Behind a motor's rear bracket, a part must carry an optical encoder's two circuit boards true to the shaft. Heights are above the bracket's rear face.

- Bracket: A380 die casting; register 24 mm across and 1.5 mm deep; two M3 threads on a 57 mm circle, at 90° and 270°. The part must turn at least 5° either way before it is tightened.
- Disc hub: 18 mm across, turning, from height 2 up.
- Detector board: underside at 6, 1 mm thick. Two 2.5 mm dowels at 46° and −76° and two M2 screws at 28° and −58°, all at 19.3 mm radius. Its position decides the signal.
- Main board: underside at 15.8, three M2 screws on a 55 mm circle, at 0°, 120° and 240°.
- A dust ring with a 45 mm bore, 48 mm across outside, hangs from the main board and ends at 2.35.
- A gasket outside leaves 67 mm.
- Up to 95 °C for years, without the screws working loose. 20,000 a year.

Plastic would creep under the screws at 95 °C, and the boards would drift. I use an A380 die casting, which also grows at the bracket's rate.

It is a disc 66 mm across and 2 mm thick. Underneath, a turned pilot of 23.98 mm centres it in the register. It is 1.3 mm long, so it can't bottom in the 1.5 mm recess. The dowel holes are drilled and reamed from that pilot, which ties the detector to the shaft's axis without adjustment.

The two M3 screws pass through curved slots that allow 6° either way, cast with draft from above. The hole in the middle, about 20 mm across, leaves some 1 mm round the hub.

Three slim posts, 5.2 mm across at the foot, rise to 15.8 for the main board, and four short ones to 6 for the detector. A low rim about 44.3 mm across stands inside the dust ring with 0.35 mm of play, so dust has to turn a corner to get in.

CAD program (FreeCAD, mm):

```python
"""Encoder base. Aluminium, so that its screws stay tight on the warm bracket; the dowel holes are reamed true to the turned pilot."""

import FreeCAD as App
import Part
from FreeCAD import Vector
from math import cos, radians, sin, tan

CLEAR = {2: 2.4, 2.2: 2.5, 3: 3.4, 4: 4.5}  # clearance holes
PITCH = {2: 0.4, 3: 0.5, 4: 0.7}
SLIP = 0.02  # play of a register (H7/g6), off the spigot
STOCK, CAST_OUT, CAST_IN, CAST_ROOT = 0.5, 1.5, 3, 0.8  # die castings: machining stock, draft outside and inside, fillet
REGISTER_D = 24
BASE_PCD, BASE_ANGLES = 57, (90, 270)
SEAT_FIT = 0.01
BASE_D, BASE_T, BASE_BORE, BASE_PILOT_L, BASE_SWING = 66, 2, 20, 1.3, 6
POST_PCD, POST_D, POST_ANGLES, POST_TAP = 55, 5.2, (0, 120, 240), 5
DETECTOR_H = 6
DETECTOR_SCREW_R, DETECTOR_ANGLES, DETECTOR_TAP = 19.3, (28, -58), 3.6
DOWEL_D = 2.5
DOWEL_ANGLES = (46, -76)
HOLDER_BORE = 45
HOLDER_PLAY = 0.35
MAIN_H = 15.8

ORIGIN, Z_AXIS = Vector(0, 0, 0), Vector(0, 0, 1)


def polar(r, angle):
    return r * cos(radians(angle)), r * sin(radians(angle))


def slope(angle):
    return tan(radians(angle))


def half_section(corners):
    """Corners (r, z), to be revolved about Z."""
    points = [Vector(r, 0, z) for r, z in corners]
    return Part.Face(Part.makePolygon(points + points[:1]))


def pin(d, z0, z1, draft):
    """A round boss or core pin: d across at z0, narrowing toward z1."""
    return Part.makeCone(d / 2, d / 2 - abs(z1 - z0) * slope(draft), abs(z1 - z0), Vector(0, 0, z0), Vector(0, 0, z1 - z0))


def rod(d, z0, z1):
    return Part.makeCylinder(d / 2, abs(z1 - z0), Vector(0, 0, min(z0, z1)))


def drill_depth(d, thread_l):
    return thread_l + 3 * PITCH[d]


def tapped(d, thread_l):
    """A blind tapped hole from z = 0 down."""
    r, deep = (d - PITCH[d]) / 2, drill_depth(d, thread_l)
    return half_section([(0, 0), (d / 2, 0), (d / 2, -thread_l), (r, -thread_l), (r, -deep), (0, -deep - r / slope(70))]).revolve(ORIGIN, Z_AXIS, 360)


POSTS = [polar(POST_PCD / 2, a) for a in POST_ANGLES]
DETECTOR_HOLES, DOWELS = ([polar(DETECTOR_SCREW_R, a) for a in angles] for angles in (DETECTOR_ANGLES, DOWEL_ANGLES))
BASE_PILOT_R = (REGISTER_D - SLIP) / 2
BASE_UNDERSIDE = [(BASE_BORE / 2 - 1, -BASE_PILOT_L), (BASE_PILOT_R - 0.3, -BASE_PILOT_L), (BASE_PILOT_R, 0.3 - BASE_PILOT_L), (BASE_PILOT_R, 0), (BASE_D / 2 + 1, 0)]


def base_openings():
    """Cored from above: the hole round the hub, and the slots in which the base is turned to trim the commutation."""
    r, height = BASE_PCD / 2, BASE_T + STOCK
    top = (CLEAR[3] + 0.4) / 2
    bottom = top - height * slope(2 * CAST_IN)
    section = half_section([(r - bottom, -STOCK), (r + bottom, -STOCK), (r + top, BASE_T), (r - top, BASE_T)])
    middle = section.rotated(ORIGIN, Z_AXIS, -BASE_SWING).revolve(ORIGIN, Z_AXIS, 2 * BASE_SWING)
    # half cones round off the ends of the slot
    end = Part.makeCone(bottom, top, height, Vector(r, 0, -STOCK), Z_AXIS, 180)
    ends = [
        end.rotated(ORIGIN, Z_AXIS, BASE_SWING),
        end.rotated(Vector(r, 0, 0), Z_AXIS, 180).rotated(ORIGIN, Z_AXIS, -BASE_SWING),
    ]
    slot = middle.multiFuse(ends)
    return [pin(BASE_BORE + 0.6, BASE_T, -BASE_PILOT_L - STOCK, 2 * CAST_IN), *[slot.rotated(ORIGIN, Z_AXIS, a) for a in BASE_ANGLES]]


def base_casting():
    seat = HOLDER_BORE / 2 - HOLDER_PLAY
    casting = pin(BASE_D, -STOCK, BASE_T, CAST_IN).multiFuse([
        pin(REGISTER_D + 2 * STOCK, -STOCK, -BASE_PILOT_L - STOCK, 2 * CAST_IN),
        *[pin(POST_D, BASE_T, MAIN_H, CAST_OUT).translated(Vector(x, y, 0)) for x, y in POSTS],
    ]).removeSplitter()
    roots = [e for e in casting.Edges if isinstance(e.Curve, Part.Circle) and abs(e.Curve.Radius - POST_D / 2) < 0.01]
    casting = casting.makeFillet(CAST_ROOT / 2, roots)
    # the dust ring under the main board stands round this rim
    rim = half_section([(seat - 1.8, BASE_T), (seat, BASE_T), (seat - 0.1, BASE_T + 0.9), (seat - 0.4, BASE_T + 1.2), (seat - 1.6, BASE_T + 1.2)]).revolve(ORIGIN, Z_AXIS, 360)
    bosses = [pin(POST_D - 0.2, BASE_T, DETECTOR_H, CAST_IN).translated(Vector(x, y, 0)) for x, y in [*DETECTOR_HOLES, *DOWELS]]
    casting = casting.multiFuse([rim, *bosses]).removeSplitter()
    return casting.cut(base_openings())


base = base_casting()
base = base.cut(half_section([*BASE_UNDERSIDE, *[(r, -BASE_PILOT_L - 1) for r, _ in (BASE_UNDERSIDE[-1], BASE_UNDERSIDE[0])]]).revolve(ORIGIN, Z_AXIS, 360))
base = base.cut([
    *[tapped(2, POST_TAP).translated(Vector(x, y, MAIN_H)) for x, y in POSTS],
    *[tapped(2, DETECTOR_TAP).translated(Vector(x, y, DETECTOR_H)) for x, y in DETECTOR_HOLES],
    *[rod(DOWEL_D - SEAT_FIT, 0, DETECTOR_H).translated(Vector(x, y, 0)) for x, y in DOWELS],
])

result = base.removeSplitter()
Part.show(result)
```
